A steel strip hangs down the hollow middle of a robot's turning frame and leads the cables. Something must hold its upper end to the frame.

Datum: the turning axis and the frame's flat top face.
- The strip is 44 mm wide and stands upright, its back 20 mm behind the axis. It has two M6 threads 40 mm above the face and two plain holes 24 mm above it, each pair 26 mm apart.
- Through the lower pair, screws also pass into a cable clamp in front of the strip.
- The frame offers two M6 threads, 78 mm behind the axis and 26 mm apart.
- Within 55 mm of the axis there is only a rubber cap, flush with the face.
- The cables drag on the strip with up to 50 N, about 325 mm below the face. Strip and cables weigh some 6 kg.
- Yearly need: 400.

An upright strip and a level face ask for an angle. One strip of S235, 44 mm wide like the part it holds, is laser cut with its holes and bent once to 90 degrees.

The drag sets the thickness. At the bend, 50 N x 0.325 m = 16 N m. The 6 kg hang less than 100 mm in front of it and add at most 59 N x 0.1 m = 6 N m, which makes 22 N m. A 44 x 5 mm section has 183 mm³, which gives about 120 MPa. Through a pair of holes only 30.8 mm of the width is left, with 128 mm³; there the same moment gives about 172 MPa, still under the steel's 235. The inner bend radius is also 5 mm.

The foot reaches back over the rubber cap to the two frame screws and ends 12 mm beyond them. The leg stands 52 mm high, with four 6.6 mm holes. The upper pair holds the strip by its own threads, so the strip stays up when the clamp is taken off through the lower pair. Zinc plating guards against rust.

The part in FreeCAD (millimetres):

```python
"""Waist bracket. Z = 0 is the frame's top face; the turning axis stands at X = 30, and the foot runs back to X = -60."""

import math
import FreeCAD as App
import Part
from FreeCAD import Vector

CLEARANCE = {4: 4.5, 6: 6.6, 8: 9, 10: 11, 12: 13.5, 16: 17.5, 24: 26}
CLAMP_SCREW_Y = 13
BRACKET_W = 44
BRACKET_END = 12
foot, leg, t, r = 60, 42, 5, 5
rows = (0, 16)
inset = BRACKET_END

CLAMP_SCREWS = [-CLAMP_SCREW_Y, CLAMP_SCREW_Y]


def bracket_seat(row=0):
    """Between two screws on the inside of a bracket's leg."""
    return Vector(r, 0, r + t + leg - BRACKET_END - row)


def side_point(x, z):
    return Vector(x, -BRACKET_W / 2, z)


def bend(radius):
    """The quarter turn from the foot up into the leg."""
    s = radius * math.sin(math.radians(45))
    return Part.Arc(
        side_point(0, r + t - radius),
        side_point(s, r + t - s),
        side_point(radius, r + t),
    ).toShape()


top = r + t + leg
profile = Part.Wire([
    Part.makeLine(side_point(-foot, 0), side_point(0, 0)),
    bend(r + t),
    Part.makeLine(side_point(r + t, r + t), side_point(r + t, top)),
    Part.makeLine(side_point(r + t, top), side_point(r, top)),
    Part.makeLine(side_point(r, top), side_point(r, r + t)),
    bend(r),
    Part.makeLine(side_point(0, t), side_point(-foot, t)),
    Part.makeLine(side_point(-foot, t), side_point(-foot, 0)),
])
piece = Part.Face(profile).extrude(Vector(0, BRACKET_W, 0))

# upright edges at the foot's end
corners = [
    e for e in piece.Edges
    if abs(e.CenterOfMass.x + foot) < 0.01 and abs(e.CenterOfMass.y) > BRACKET_W / 2 - 0.01
]
piece = piece.makeFillet(inset - 2, corners)

# foot screws
holes = [
    Part.makeCylinder(CLEARANCE[6] / 2, t, Vector(inset - foot, y, 0))
    for y in CLAMP_SCREWS
]
# leg screws
holes += [
    Part.makeCylinder(CLEARANCE[6] / 2, t, bracket_seat(row) + Vector(0, y, 0), Vector(1, 0, 0))
    for row in rows
    for y in CLAMP_SCREWS
]

result = piece.cut(holes)
Part.show(result)
```
